- Outer skin of a 10.4 kg robotic pool cleaner, 21 kg with the water in it. It hides the works and takes bumps at 0.17 m/s.
- Datum: middle of the machine on the pool floor; X along the rollers, Y travel, Z up.
- Rollers: 100 mm across, X ±150, axes at Y ±158, Z 50. They must meet a wall first.
- Fixing points: lugs 3 mm thick, tops at Z 178, at X ±179, Y ±100, for 4.2 x 19 screws from below. Pads facing outward at X ±181, Z 217, for the same screws from the sides.
- Handle stubs: 21 mm across, on the X axis at Z 189, turning.
- Top: two lids fill a plan of 350 x 334 mm with 28 mm corners.
- Ends: push buttons, 40 x 36 mm, centred at Z 176.
- Sides: separate covers up to Z 146, Y ±190.
- Full sun, chlorinated water. 20,000 a year.

Sun decides the material: ASA keeps its colour and toughness where ABS would fade. The part is large, thin and full of openings, so I injection mould it with a 3 mm wall. Before the arches and the bays for the side covers are cut out, the form measures 416 x 382 mm at the foot. Its sides lean in toward the top, which lets the core out downward.

The ends reach Y 188 just above the roller arches, 20 mm inside the brushes, so the rollers touch a wall first. The water inside moves too, yet a bump carries only 0.5 x 21 x 0.17² = 0.30 J.

The roller arches are 308 mm wide at the top, 4 mm clear of each brush end. The lid opening leaves 1.2 mm all round, and the button windows 0.35 mm. Holes of about 25 mm give the handle's stubs 2 mm of room, so the shell carries no handle load.

Four inner bosses, each tied to the wall by a rib, take the screws from below. The side screws sink into counterbores over 3 mm of wall. Slides in four directions form windows and side holes.

The model, in FreeCAD:

```python
"""Shell."""

import math

import FreeCAD as App
import Part
from FreeCAD import Vector

FINE_DRAFT = 0.6
WALL = 3
RIB = 1.8
FAR = 260  # beyond every face of the body
SCREW_PILOT = 3.35
SCREW_CLEAR = 4.6
BOSS_D = 8.6
SHELL_ROWS = [(86, 208, 191, 8, 11, 41), (135, 203, 188, 8, 12, 41), (180, 195, 182, 8, 12, 38), (230, 183, 168, 6, 11, 33)]
SHELL_Z, RIM_Z, CROWN_R, RIM_ROUND = 86, 226, 620, 2.5
ARCH_HALF, ARCH_Z, ARCH_R, ARCH_FOOT_R = 154, 138, 22, 11
PIVOT_Z, PIVOT_HOLE_D = 189, 25
SHELL_SCREW_Z, SHELL_SEAT_X, SHELL_PAD_X, SHELL_RECESS_D = 217, 184, 181, 9
SHELL_BOSS_X, SHELL_BOSS_Y = 179, 100
LID_PLAN, LID_GAP = (175, 167, 5, 10, 28), 1.2
CATCH_Z = 198
BUTTON_W = 40
BUTTON_H = 36
BUTTON_Z = 176
BUTTON_R = 11
BUTTON_BOW = 1.2
WINDOW_GAP = 0.35
DECK_Z = 178
COVER_LIP_X = 197.5
COVER_TOP_Z = 146
COVER_END, COVER_END_R, COVER_SHOULDER = (155, 52), 35, (102, 135)

ORIGIN = Vector(0, 0, 0)
X_AXIS, Y_AXIS, Z_AXIS = Vector(1, 0, 0), Vector(0, 1, 0), Vector(0, 0, 1)


def tan(degrees):
    return math.tan(math.radians(degrees))


def polar(r, degrees):
    return r * math.cos(math.radians(degrees)), r * math.sin(math.radians(degrees))


def both(x, y):
    """The four mirror images of a place."""
    return [(a * x, b * y) for a in (-1, 1) for b in (-1, 1)]


def half_turn(shape):
    return shape.rotated(ORIGIN, Z_AXIS, 180)


def peg(d, z0, z1, draft=FINE_DRAFT):
    """A round boss, pin or cored hole: d across at z0, narrower by its draft at z1."""
    h, foot, way = abs(z1 - z0), Vector(0, 0, z0), Vector(0, 0, math.copysign(1, z1 - z0))
    if draft:
        return Part.makeCone(d / 2, d / 2 - h * tan(draft), h, foot, way)
    return Part.makeCylinder(d / 2, h, foot, way)


def pad(w, h, z0, z1, draft=FINE_DRAFT):
    """A block or rib: w by h at its top z0, narrower by its draft at its bottom z1."""
    x, y, t = w / 2, h / 2, (z0 - z1) * tan(draft)
    wedge = Part.makeWedge(t - x, z1, t - y, -y, -x, x - t, z0, y - t, y, x)
    return wedge.rotated(ORIGIN, X_AXIS, 90)


def plan(a, b, side_bow, end_bow, r, inset=0):
    """A rounded rectangle with bowed sides, 2a by 2b."""
    a, b, r = a - inset, b - inset, r - inset
    x, y = a - side_bow, b - end_bow
    side_r = (y**2 + side_bow**2) / (2 * side_bow)
    end_r = (x**2 + end_bow**2) / (2 * end_bow)
    side_c, end_c = Vector(a - side_r, 0, 0), Vector(0, b - end_r, 0)

    # centre of the corner's arc, which touches the side and the end from within
    between = end_c - side_c
    gap = between.Length
    along = between * (1 / gap)
    across = Vector(-along.y, along.x, 0)
    t = ((side_r - r) ** 2 - (end_r - r) ** 2 + gap**2) / (2 * gap)
    centre = side_c + along * t + across * math.sqrt((side_r - r) ** 2 - t**2)

    s = side_c + (centre - side_c) * (side_r / (side_r - r))
    e = end_c + (centre - end_c) * (end_r / (end_r - r))
    middle = (s - centre) + (e - centre)
    m = centre + middle * (r / middle.Length)

    def at(p, i, j):
        return Vector(i * p.x, j * p.y, 0)

    arcs = [
        (at(s, 1, -1), Vector(a, 0, 0), s),
        (s, m, e),
        (e, Vector(0, b, 0), at(e, -1, 1)),
        (at(e, -1, 1), at(m, -1, 1), at(s, -1, 1)),
        (at(s, -1, 1), Vector(-a, 0, 0), at(s, -1, -1)),
        (at(s, -1, -1), at(m, -1, -1), at(e, -1, -1)),
        (at(e, -1, -1), Vector(0, -b, 0), at(e, 1, -1)),
        (at(e, 1, -1), at(m, 1, -1), at(s, 1, -1)),
    ]
    return Part.Wire([Part.Arc(*points).toShape() for points in arcs])


def under_crown(z):
    """All that lies under the curve of the top, which is z high in the middle."""
    r = CROWN_R + z - RIM_Z
    edge_z = RIM_Z - CROWN_R + math.sqrt(r**2 - FAR**2)
    left, right = Vector(-FAR, -FAR, edge_z), Vector(-FAR, FAR, edge_z)
    top = Part.Arc(left, Vector(-FAR, 0, z), right).toShape()
    rest = Part.makePolygon([right, Vector(-FAR, FAR, -FAR), Vector(-FAR, -FAR, -FAR), left])
    return Part.Face(Part.Wire([top] + rest.Edges)).extrude(Vector(2 * FAR, 0, 0))


def shell_body(inset=0):
    rows = [plan(*row, inset).translated(Vector(0, 0, z - (inset if z == SHELL_Z else 0))) for z, *row in SHELL_ROWS]
    body = Part.makeLoft(rows, True, False, False, 8)
    body = body.common(under_crown(RIM_Z - inset)).Solids[0]
    if not inset:
        crown = [f for f in body.Faces if isinstance(f.Surface, Part.Cylinder)]
        body = body.makeFillet(RIM_ROUND, [e for f in crown for e in f.Edges])
    return body


def cover_bay(inset=0):
    """The bay of the right side cover: round over the pulleys, with slopes up to a bowed top."""
    r, (y, z) = COVER_END_R - inset, (COVER_SHOULDER[0] - inset * 0.4, COVER_SHOULDER[1] - inset * 1.1)
    end, level = COVER_END
    u, v = polar(r, math.degrees(math.atan2(z - level, y - end) - math.acos(r / math.hypot(y - end, z - level))))
    low = level - r

    def at(py, pz):
        return Vector(COVER_LIP_X - 6, py, pz)

    outline = Part.Wire([
        Part.LineSegment(at(-end, low), at(end, low)).toShape(),
        Part.Arc(at(end, low), at(end + r, level), at(end + u, level + v)).toShape(),
        Part.LineSegment(at(end + u, level + v), at(y, z)).toShape(),
        Part.Arc(at(y, z), at(0, COVER_TOP_Z - inset), at(-y, z)).toShape(),
        Part.LineSegment(at(-y, z), at(-end - u, level + v)).toShape(),
        Part.Arc(at(-end - u, level + v), at(-end - r, level), at(-end, low)).toShape(),
    ])
    bay = Part.Face(outline).extrude(Vector(FAR - COVER_LIP_X, 0, 0))
    shoulders = [e for e in bay.Edges if abs(abs(e.CenterOfMass.y) - y) < 0.01 and abs(e.CenterOfMass.z - z) < 0.01]
    return bay.makeFillet(40 - inset, shoulders)


def shell_skirt_cuts():
    """The two roller arches, and the two bays in which the side covers lie."""
    foot = ARCH_HALF + (ARCH_Z - SHELL_Z) * tan(3)
    half = [(foot + 20, SHELL_Z - 10), (foot + 20, SHELL_Z), (foot, SHELL_Z), (ARCH_HALF, ARCH_Z)]
    points = [Vector(x, -FAR, z) for x, z in half + [(-x, z) for x, z in half[::-1]]]
    arch = Part.Face(Part.makePolygon(points + points[:1])).extrude(Vector(0, 2 * FAR, 0))
    long_edges = [e for e in arch.Edges if abs(e.CenterOfMass.y) < 0.01]
    arch = arch.makeFillet(ARCH_R, [e for e in long_edges if abs(e.CenterOfMass.z - ARCH_Z) < 0.01])
    long_edges = [e for e in arch.Edges if abs(e.CenterOfMass.y) < 0.01]
    arch = arch.makeFillet(ARCH_FOOT_R, [e for e in long_edges if abs(abs(e.CenterOfMass.x) - foot) < 0.01])
    bay = cover_bay(-0.8)
    return [arch, bay, half_turn(bay)]


def shell_window():
    """The window of the rear button."""
    outline = plan(BUTTON_W / 2, BUTTON_H / 2, BUTTON_BOW, BUTTON_BOW, BUTTON_R, -WINDOW_GAP)
    outline = outline.rotated(ORIGIN, X_AXIS, 90).translated(Vector(0, LID_PLAN[1] + 3, BUTTON_Z))
    return Part.Face(outline).extrude(Vector(0, FAR - LID_PLAN[1], 0))


def shell_side_holes():
    """The holes of the right side: one for the handle's stub, and a counterbored one for a screw."""
    holes = [
        (peg(PIVOT_HOLE_D + 1.5, FAR, SHELL_SEAT_X + 1), PIVOT_Z),
        (peg(SHELL_RECESS_D, FAR, SHELL_SEAT_X, 0), SHELL_SCREW_Z),
        (peg(SCREW_CLEAR, FAR, SHELL_PAD_X - 1, 0), SHELL_SCREW_Z),
    ]
    return [hole.rotated(ORIGIN, Y_AXIS, 90).translated(Vector(0, 0, z)) for hole, z in holes]


inside = []  # bosses and pads
for x, y in both(SHELL_BOSS_X, SHELL_BOSS_Y):
    inside.append(peg(BOSS_D + 0.6, RIM_Z, DECK_Z).translated(Vector(x, y, 0)))
    inside.append(pad(20, RIB + 0.8, RIM_Z, DECK_Z + 2).translated(Vector(x + math.copysign(10, x), y, 0)))
for x in (-SHELL_PAD_X - 6, SHELL_PAD_X + 6):
    inside.append(pad(12.4, 14, RIM_Z, SHELL_SCREW_Z - 6.5).translated(Vector(x, 0, 0)))

shell = shell_body()
shell = shell.cut(shell_body(WALL).cut(inside))
lid = Part.Face(plan(*LID_PLAN, -LID_GAP).translated(Vector(0, 0, CATCH_Z - 4)))
shell = shell.cut(lid.extrude(Vector(0, 0, FAR - CATCH_Z)))
for tool in shell_skirt_cuts():
    shell = shell.cut(tool)
for tool in [shell_window()] + shell_side_holes():
    shell = shell.cut(tool).cut(half_turn(tool))
for x, y in both(SHELL_BOSS_X, SHELL_BOSS_Y):
    shell = shell.cut(peg(SCREW_PILOT, DECK_Z, DECK_Z + 36.5).translated(Vector(x, y, 0)))

result = shell.removeSplitter()
Part.show(result)
```
